A hydraulic cylinder pulls on a robot's arm to carry part of its weight. This is its barrel, between the rear eye and the head.

- Piston: 70 mm, with a polyurethane lip seal, stroke 293 mm.
- Eye and head have sockets 6 mm deep, bored to suit the barrel. Their floors are 360 mm apart, and the head carries the 70 mm bore on.
- The eye's neck is 96 x 90 mm and must leave room for the joint round the barrel.
- Pressure: 160 to 200 bar at work; the safety valve opens at 250 bar.
- The oil acts on the rod's side (40 mm rod), so the barrel also carries the pull from head to eye.
- The arm moves all day, and the seal must last.
- 400 a year.

Pressure sets the wall. With a 70 mm bore and an 80 mm outside, 250 bar stresses the inner skin to 25 x (40² + 35²) / (40² - 35²) = 188 MPa. S355 steel has nearly twice that. The pull adds little: 25 x 2,592 = 65 kN over 1,178 mm² is 55 MPa along the tube.

The barrel is drawn tube, turned outside and cut to 360 mm, so that it reaches both socket floors. It is welded to eye and head, which saves tie rods or threads in a 5 mm wall. The 80 mm outside leaves 8 mm of the eye's neck on two sides and 5 mm on the other two for the weld.

Welding draws the tube out of round, so the bore keeps some stock and is honed afterwards, through the head, for the lip seal's sake. Chamfers of 1 mm break both ends, inside and out.

CAD program (FreeCAD, mm):

```python
"""Cylinder tube."""

import FreeCAD as App
import Part
from FreeCAD import Vector

TUBE_D = 80
TUBE_BORE = 70
TUBE_LENGTH = 360


def shaft_step(r, start, end, first=0.5, last=0.5):
    return [(r - first, start), (r, start + first), (r, end - last), (r - last, end)]


def bore_step(r, start, end, first=0.5, last=0.5):
    return [(r + first, start), (r, start + first), (r, end - last), (r + last, end)]


def spun(corners):
    """A solid of revolution about z through (radius, z) corners."""
    points = [Vector(r, 0, z) for r, z in corners]
    face = Part.Face(Part.makePolygon(points + points[:1]))
    return face.revolve(Vector(0, 0, 0), Vector(0, 0, 1), 360)


outside = shaft_step(TUBE_D / 2, 0, TUBE_LENGTH, 1, 1)
bore = bore_step(TUBE_BORE / 2, 0, TUBE_LENGTH, 1, 1)
tube = spun(outside + bore[::-1])

result = tube
Part.show(result)
```
